We need the upright that carries the milling head of a small classroom mill. Heights count from its lower end.

- Each end takes a 4.5 mm cap, held by two M4 x 10 screws at diagonal corners, 18.5 mm from both centre lines. At the other two corners, equally far out, the cap has pegs 2.9 mm thick that reach 3 mm into the column.
- A 50 mm square spacer sits on the front face, centred at 177.5. Users should be able to set it 60 mm higher.
- Steel angles hold both sides, with M4 screws at 8 and 33.
- A 3 mm plate on each side ties the spacer to the column, with M4 screws at 165 and 190. Both plates move up with the spacer.
- Hardware behind the faces: strips 10 mm wide and 1.5 mm thick with 5.5 mm collars, and clamps with a 5.8 mm neck and heads 10 mm wide that reach 5 mm deep.
- A motor lead crosses above, as low as 285.

Worst load: 50 N sideways on the head, 145 mm in front of the axis and up to 185 mm high. Dry room, dust. 500 a year.

The hardware has to clamp at any height, so the slots must run the full length. That makes this an extrusion: 6063-T6, sawn to length and anodised black.

The section is 50 mm square to match the spacer. Each side has a slot with a 6 mm mouth, 10.5 mm wide behind 2 mm lips and 5.5 mm deep, which clears the 5 mm reach of the clamps. The push twists the column with 50 N x 145 mm = 7.3 N m, so the material stays near the outside: walls of 2.2 mm round a hollow middle keep it stiff and light.

Four round ports run through the corners at the cap screws' positions. They are extruded at the M4 core size, so only tapping is left, 10.5 mm deep and only in the two that take screws at each end. The other two take the cap's pegs as they are.

At 271 mm long, 68.5 mm of slot remains above the spacer, and the capped top stays 9.5 mm below the lead.

The part in FreeCAD (millimetres):

```python
"""Column."""

import FreeCAD as App
import Part
from FreeCAD import Vector

MODULE = 50
HALF = MODULE / 2
WALL = 2.2
SLOT_W, LIP = 6, 2
TEE_W, SLOT_D = 10.5, 5.5
PORT = 18.5  # screw ports, from the middle of a module
PORT_BOSS, PORT_TAP = 8, 10.5
M4_CORE = 3.3
COLUMN_L = 271
Z = Vector(0, 0, 1)
CORNERS = [(x, y) for x in (-1, 1) for y in (-1, 1)]


def block(x, y, width, depth, length):
    """An upright bar centred on x, y."""
    return Part.makeBox(width, depth, length, Vector(x - width / 2, y - depth / 2, 0))


def rounded_block(x, y, width, radius, length):
    """A square upright bar with rounded corners."""
    bar = block(x, y, width, width, length)
    return bar.makeFillet(radius, [e for e in bar.Edges if e.BoundBox.ZLength > length / 2])


def around(shape):
    """Four copies of a shape, a quarter turn apart."""
    return [shape.rotated(Vector(0, 0, 0), Z, angle) for angle in (0, 90, 180, 270)]


def tee_slot(length):
    """A T-slot with its mouth at x = 0, cut toward -x."""
    half = [(1, SLOT_W / 2), (-LIP, SLOT_W / 2), (-LIP, TEE_W / 2), (-SLOT_D, TEE_W / 2)]
    points = [Vector(x, y, 0) for x, y in half + [(x, -y) for x, y in half[::-1]]]
    return Part.Face(Part.makePolygon(points + points[:1])).extrude(Z * length)


def module_section(length):
    """The square profile with four slots and four screw ports."""
    void = block(0, 0, MODULE - 2 * WALL, MODULE - 2 * WALL, length)
    walls = around(block(HALF, 0, 2 * (SLOT_D + WALL), TEE_W + 2 * WALL, length))
    boss = 2 * (HALF - PORT) + PORT_BOSS
    bosses = [rounded_block(x * HALF, y * HALF, boss, PORT_BOSS / 2, length) for x, y in CORNERS]
    for tool in walls + bosses:
        void = void.cut(tool)
    void = void.makeFillet(1, [
        e for e in void.Edges
        if e.BoundBox.ZLength > length / 2
        and max(abs(e.CenterOfMass.x), abs(e.CenterOfMass.y)) > HALF - WALL - 0.01
    ])

    section = rounded_block(0, 0, MODULE, 1, length).cut(void)
    slots = around(tee_slot(length).translated(Vector(HALF, 0, 0)))
    ports = [Part.makeCylinder(M4_CORE / 2, length, Vector(x * PORT, y * PORT, 0)) for x, y in CORNERS]
    for tool in slots + ports:
        section = section.cut(tool)
    return section


length = COLUMN_L

part = module_section(length)
for x, y, z in (
    (PORT, -PORT, 0),
    (-PORT, PORT, 0),
    (PORT, PORT, length - PORT_TAP),
    (-PORT, -PORT, length - PORT_TAP),
):
    part = part.cut(Part.makeCylinder(2, PORT_TAP, Vector(x, y, z)))  # M4

result = part
Part.show(result)
```
